The control panel of a wheelchair carer's box needs a dark top layer that hides the lamp holes and shows only the lit displays. Take the panel recess's centre as datum, x right, y away from the user, in mm.

The recess is 54.9 × 51.4 with 3.2 corner radii. A frosted film already lies in it, leaving 0.25 of depth. Two M12 push buttons pass through at (±14.25, 12); their 18 mm bezels and O-rings press on this layer. Two 3 mm status lamps sit at (−14.25, −1) and (−14.25, −11). Five speed lamps lie on a shallow arc at (5.6, −4.5), (9.8, −3.8), (14, −3.4), (18.2, −3.4) and (22.4, −3.8), slowest on the left. The display should show at a glance which way is faster. Rain, sun, wiping, −25 to 50 °C; 5,000 a year.

I use dark grey polycarbonate film, 0.25 mm thick with an adhesive back, so it finishes flush with the panel. At 54.5 × 51 mm it has 0.2 mm all round in the recess, and its 3 mm corners don't lift as sharp ones would.

The displays are plain openings over the frosted film, so one steel-rule die cuts the whole piece. Each status lamp gets a 3 mm round window. The five speed lamps share one curved window, 21 mm long, that follows their arc and grows from 3 mm wide at the slow end to 4.6 mm at the fast end. Its shape says which way is faster without words.

The button holes are 12.2 mm, well inside the 18 mm bezels, so the O-rings press on unbroken film. The narrowest web, between the speed window and the edge, is still about 2.5 mm, wide enough to handle and stick down.

The model, in CadQuery:

```python
"""Overlay. The origin is 26 mm nearer the user than the recess's centre, so y here is the brief's y plus 26; z = 0 is the underside."""

import math

import cadquery as cq

RECESS = 0.5
OVERLAY_W, OVERLAY_L, OVERLAY_R, OVERLAY_Y = 54.5, 51, 3, 26
FILM = RECESS / 2
BUTTON_X = 14.25
BUTTON_Y = 38
BUTTONS = [(-BUTTON_X, BUTTON_Y), (BUTTON_X, BUTTON_Y)]
PANEL_HOLE = 12.2
WINDOW_D = 3
STATUS_LAMPS = [(-BUTTON_X, 25), (-BUTTON_X, 15)]
SPEED_ENDS = [((5.2, 21.4), 1.5), ((22.4, 22.2), 2.3)]  # centre and radius of the window's ends


def make_window_film():
    film = (
        cq.Workplane("XY", origin=(0, OVERLAY_Y, 0))
        .box(OVERLAY_W, OVERLAY_L, FILM, centered=(True, True, False))
        .edges("|Z")
        .fillet(OVERLAY_R)
    )
    holes = cq.Workplane("XY").pushPoints(BUTTONS).circle(PANEL_HOLE / 2).extrude(FILM)
    return film.cut(holes)


def end_points(centre, radius, angle):
    """Upper and lower corner of a window end, tilted by angle."""
    x, y = centre
    dx = -radius * math.sin(math.radians(angle))
    dy = radius * math.cos(math.radians(angle))
    return [(x + side * dx, y + side * dy) for side in (1, -1)]


(slow, small), (fast, large) = SPEED_ENDS
left = end_points(slow, small, 15)
right = end_points(fast, large, -12)
speed_window = (
    cq.Workplane("XY")
    .moveTo(*left[0])
    .radiusArc(right[0], 39)
    .sagittaArc(right[1], large)
    .radiusArc(left[1], -35)
    .sagittaArc(left[0], small)
    .close()
    .extrude(FILM)
)
lamp_windows = cq.Workplane("XY").pushPoints(STATUS_LAMPS).circle(WINDOW_D / 2).extrude(FILM)

result = make_window_film().cut(speed_window).cut(lamp_windows)
```
